The 65 mm pins of a demolition grapple must not creep out of their eyes, and their ends need cover from rubble. Each pin end has a central M16 thread; hinge pins end 0.3 beyond an ear that is 124 across, and the rod pin ends 2 beyond a cylinder eye's bush of 75, which must be kept from walking off. Side thrust from the shells goes through other faces, so only drift and knocks remain. With six ends on each grapple, 900 are needed a year, and a dealer must be able to remove them with a hexagon key.

One disc can serve all six ends, because the pins are the same size. It is turned from S355 bar, 96 across and 16 thick, and painted.

At 96 it overlaps a 65 bore by 15.5 all round and also covers the end of the 75 bush, yet stays inside the ear's 124. It clamps against the pin's end, not the ear, so the gaps of 0.3 and 2 remain and nothing binds.

Knocks decide the thickness. The M16 countersunk head lies flush, where debris can't shear it off; its cone is about 9 deep and leaves nearly 7 of full metal beneath. The outer edge has a chamfer of 3, so that rubble slides over it.

The part in CadQuery (millimetres):

```python
"""Pin cap."""

import cadquery as cq

CLEARANCE = {8: 9, 10: 11, 12: 13.5, 16: 17.5, 20: 22}
SUNK_HEAD = 2.24
CAP_D = 96
CAP_T = 16
CAP_SCREW = 16
CAP_EDGE = 3
d = CAP_D
thickness = CAP_T
screw = CAP_SCREW
edge = CAP_EDGE

result = (
    cq.Workplane("XY")
    .circle(d / 2)
    .extrude(thickness)
    .faces(">Z")
    .edges()
    .chamfer(edge)
    .faces(">Z")
    .workplane(origin=(0, 0, thickness))
    .cskHole(CLEARANCE[screw], SUNK_HEAD * screw, 90)
)
```
